House the gears that drive a floor robot's side brush, with 0.3 N m peak at the output, among hair and damp dust. From the output axis, with z = 0 at the motor's face, the 24.4 mm motor sits at (36.0, −4.1) with a 6.4 mm boss and two M3 holes 17 mm apart on a line at 10°; 2 mm gear pins stand at (33.3, 11.2) and (20, 0) from z −1 to 17, and the gears have tip radii of 12.8 mm (z 2.2–5.2), 14.2 mm (z 5.6–9.4) and, on the output, 15.7 mm (z 9.8–14.8). A 10 × 13 × 4 mm bush carries the output at z −2.4 to 1.6, a cover closes the box at z 15.4 with 2.2 mm screws at (13.6, 19.4), (10.6, −15.5) and (41, −13.3), and the chassis offers seats at z 15.4 for 2.9 mm screws at (47, 26.5) and (30, −23.5); 60,000 a year.

The gear centres must hold while the motor warms the box, so I mould it in PA6 with 30% glass. The output gear meshes at a 15.2 mm radius, so the peak tangential tooth force is 0.3 / 0.0152 = 20 N.

The wall is a band wrapped round the gears, 1.8 mm thick with 1° of draft, and leaves about 0.7 mm beside the output gear. The floor is 1.6 mm, with a 0.9 mm inside radius and flat seats for the motor screws' heads.

Each pin presses into a blind 1.98 mm hole. Short bosses outside the floor give the holes depth, and bosses inside set the gears' height. The bush presses into a 12.91 mm seat that stands out beyond the floor and ends in a lip.

The cover's screw bosses merge with the wall. Two ears reach out to the chassis's seats, each tied to the case by a 2 mm plate and an upright web, so they don't bend when the screws pull.

The model, in CadQuery:

```python
"""Brush case."""

from math import acos, atan2, copysign, cos, degrees, dist, radians, sin, tan
import cadquery as cq

DRAFT, FILLED_DRAFT = 0.5, 1  # glass-filled cases take more
LEAD_IN = 0.3
SMALL_PILOT, SMALL_BOSS = 1.75, 4.6  # ST2.2 pan head, thread-forming
LARGE_PILOT, LARGE_BOSS = 2.3, 6.0  # ST2.9
PINION, FIRST_WHEEL = (0.5, 12, 0.3), (0.5, 50, -0.3)
FIRST_PINION, SECOND_WHEEL = (0.6, 12, 0.3), (0.6, 46, -0.3)
LAST_PINION = (0.8, 12, 0.3)
UPRIGHT_OUTPUT = (0.8, 38, -0.3)
LAYER_1 = (2.2, 5.2)
LAYER_2 = (5.6, 9.4)
CASE_WALL = 1.8
CASE_FLOOR = 1.6
CASE_RIM = 15.4
GEAR_PIN_SEAT = 1.98
INNER_BUSH = (10, 13, 4)
MOTOR_370 = (24.4, 30.8, 17)  # can, length, M3 holes apart


def apart(a, b):
    return a[0] * (a[1] + b[1]) / 2


def polar(r, angle, about=(0, 0)):
    return about[0] + r * cos(radians(angle)), about[1] + r * sin(radians(angle))


def bearing_to(a, b):
    return degrees(atan2(b[1] - a[1], b[0] - a[0]))


FIRST_AT = apart(PINION, FIRST_WHEEL)
OUTPUT = (0, 0)
UPRIGHT_SECOND = (apart(LAST_PINION, UPRIGHT_OUTPUT), 0)
UPRIGHT_FIRST = polar(apart(FIRST_PINION, SECOND_WHEEL), 40, UPRIGHT_SECOND)
UPRIGHT_MOTOR = polar(FIRST_AT, -80, UPRIGHT_FIRST)
CIRCLES = [(0, 0, 16.5), (*UPRIGHT_MOTOR, 11.8), (*UPRIGHT_FIRST, 13.5)]
SCREWS = [(13.6, 19.4), (10.6, -15.5), (41, -13.3)]
MOTOR_HOLES = [polar(side * MOTOR_370[2] / 2, 10, UPRIGHT_MOTOR) for side in (1, -1)]
BRUSH_EARS = [(47, 26.5), (30, -23.5)]


def band(circles, z, grow=0):
    """The outline of a band laid counter-clockwise round circles (x, y, r)."""
    ring = [(x, y, r + grow) for x, y, r in circles]
    pairs = list(zip(ring, [*ring[1:], ring[0]]))
    normals = [bearing_to(a, b) - degrees(acos((a[2] - b[2]) / dist(a[:2], b[:2]))) for a, b in pairs]
    path = cq.Workplane("XY", origin=(0, 0, z)).moveTo(*polar(ring[0][2], normals[-1], ring[0]))
    for k, (a, b) in enumerate(pairs):
        middle = normals[k - 1] + (normals[k] - normals[k - 1]) % 360 / 2
        path = path.threePointArc(polar(a[2], middle, a), polar(a[2], normals[k], a))
        path = path.lineTo(*polar(b[2], normals[k], b))
    return path.close()


SLOPE = tan(radians(DRAFT))


def discs(d, z0, z1, points, draft=DRAFT):
    """Round pegs from z0 to z1; they narrow on the way by the draft."""
    return cq.Workplane("XY", origin=(0, 0, z0)).pushPoints(points).circle(d / 2).extrude(z1 - z0, taper=draft)


def bore(d, z0, z1, points, draft=0):
    """A hole from its mouth at z0, with a lead-in chamfer; if drafted, it has its size half way down."""
    inward, taper = copysign(LEAD_IN, z1 - z0), abs(z1 - z0) / 2 * tan(radians(draft))
    hole = (
        cq.Workplane("XZ")
        .polyline([(0, z0), (d / 2 + LEAD_IN, z0), (d / 2 + taper, z0 + inward), (d / 2 - taper, z1), (0, z1)])
        .close()
        .revolve(360, (0, 0, 0), (0, 1, 0))
        .val()
    )
    return cq.Workplane("XY").pushPoints(points).eachpoint(lambda place: hole.moved(place))


def gear_case():
    """The motor's half of a gearbox."""
    corner = CASE_WALL / 2
    case = band(CIRCLES, CASE_RIM, CASE_WALL).extrude(-CASE_RIM, taper=FILLED_DRAFT)
    cavity = (
        band(CIRCLES, CASE_RIM)
        .extrude(CASE_FLOOR - CASE_RIM, taper=FILLED_DRAFT)
        .faces("<Z")
        .edges()
        .fillet(corner)
    )
    case = case.cut(cavity)
    case = case.cut(discs(5.9, CASE_FLOOR + corner, CASE_FLOOR, MOTOR_HOLES, FILLED_DRAFT))  # flat seats for the motor screws' heads

    # Screw bosses
    root = SMALL_BOSS + 2 * (CASE_RIM - CASE_FLOOR) * SLOPE
    case = case.union(discs(root, CASE_FLOOR, CASE_RIM, SCREWS))
    case = case.cut(bore(SMALL_PILOT, CASE_RIM, CASE_RIM - 12, SCREWS, DRAFT))

    # Gear pin seats
    case = case.union(discs(4.4, 0, -2.2, [UPRIGHT_FIRST, UPRIGHT_SECOND]))
    for pin, layer in ((UPRIGHT_FIRST, LAYER_1), (UPRIGHT_SECOND, LAYER_2)):
        case = case.union(discs(4.2, CASE_FLOOR, layer[0] - 0.15, [pin]))
        case = case.cut(bore(GEAR_PIN_SEAT, layer[0] - 0.15, -1, [pin]))

    # Output bush
    inside, outside, long = INNER_BUSH
    reach = outside / 2 + 2
    case = (
        case.union(discs(outside + 3.6, 0, CASE_FLOOR - long - 1, [OUTPUT]))
        .edges(cq.selectors.BoxSelector((-reach, -reach, -0.1), (reach, reach, 0.1), boundingbox=True))
        .fillet(corner)
    )
    case = case.cut(bore(outside - 0.09, CASE_FLOOR, CASE_FLOOR - long, [OUTPUT]))

    # Openings through the floor
    for d, points in ((inside + 0.8, [OUTPUT]), (6.5, [UPRIGHT_MOTOR]), (3.2, MOTOR_HOLES)):
        case = case.cut(discs(d, -4, CASE_FLOOR + 0.01, points, 0))
    return case


def case_ears(points):
    """Bosses beside the case, for screws from under the chassis."""
    ears = discs(LARGE_BOSS + 0.3, CASE_RIM, CASE_RIM - 9.5, points)
    for p in points:
        arm = (
            cq.Workplane("XY", origin=(*p, CASE_RIM))
            .transformed(rotate=(0, 0, bearing_to(p, UPRIGHT_SECOND)))
            .center(3.5, 0)
        )
        ears = ears.union(arm.rect(7, 6).extrude(-2))
        ears = ears.union(arm.rect(7, 1.6).extrude(-8, taper=DRAFT))
    # The arms end inside the case's wall
    return ears.cut(band(CIRCLES, 0, 0.8).extrude(CASE_RIM + 1))


result = (
    gear_case()
    .union(case_ears(BRUSH_EARS))
    .cut(bore(LARGE_PILOT, CASE_RIM, CASE_RIM - 8.3, BRUSH_EARS, DRAFT))
)
```
